The sensing element of a grill thermometer turns the pointer by heat alone, with no gears.

- Output: 270° between 50 and 450 °C, clockwise seen from the dial, in proportion to temperature.
- It works in a tube of 4.0 mm bore without touching it, hot or cold.
- The end away from the dial is fixed to a plug, the end near the dial to a collar on the pointer's shaft. Each has a cylinder Ø3.15, 1.25 mm long from its shoulder, then narrows to Ø2.4.
- All of it must lie within 40 mm of the plug's shoulder, to sit in free-moving air.
- It returns the pointer on cooling, and holds the shaft lengthwise.
- No grease. The calibration must not drift after years at 400 °C, with peaks of 450 °C.
- 20,000 a year.

A strip of thermostat bimetal TB0965, 0.2 × 2 mm, is wound into a coil. Twist grows with length and falls with thickness, so thin strip in many turns suits the narrow tube.

At a mean radius of 1.7 mm and a pitch of 2.5 mm, a turn takes 11 mm. The 10.25 free turns give 112 mm: 18.6e-6 × 400 × 112 / 0.2 = 4.2 rad, or 240°. Curl across the strip's width should raise this to about 275°. That is an estimate, to be tested in a furnace.

The layer that grows more lies outside, so heat winds the coil tighter; wound left-handed, it turns clockwise. The outside is 3.6 mm, 0.2 mm clear a side cold and more when hot. Turns are 0.5 mm apart.

Half a turn more at each end rises 1.25 mm, the length of the cylinders, for welding. The whole is 30.1 mm long. It is stabilised at 470 °C, above any service peak.

The part in CadQuery (millimetres):

```python
"""Helix. Left-handed, with the layer that grows more outside: heat winds it tighter and turns the pointer clockwise."""

import cadquery as cq

STRIP_T, STRIP_W = 0.2, 2  # thermostat bimetal DIN 1715 TB0965, flexivity 18.6e-6 per K
HELIX_R, HELIX_PITCH = 1.7, 2.5
FREE_TURNS = 10.25
LAP_TURNS = 0.5
HELIX_TURNS = FREE_TURNS + 2 * LAP_TURNS

path = cq.Wire.makeHelix(
    HELIX_PITCH,
    HELIX_TURNS * HELIX_PITCH,
    HELIX_R,
    center=cq.Vector(0, 0, STRIP_W / 2),
    lefthand=True,
)

helix = (
    cq.Workplane("XZ")
    .moveTo(HELIX_R, STRIP_W / 2)
    .rect(STRIP_T, STRIP_W)
    .sweep(path, isFrenet=True)
)

result = helix
```
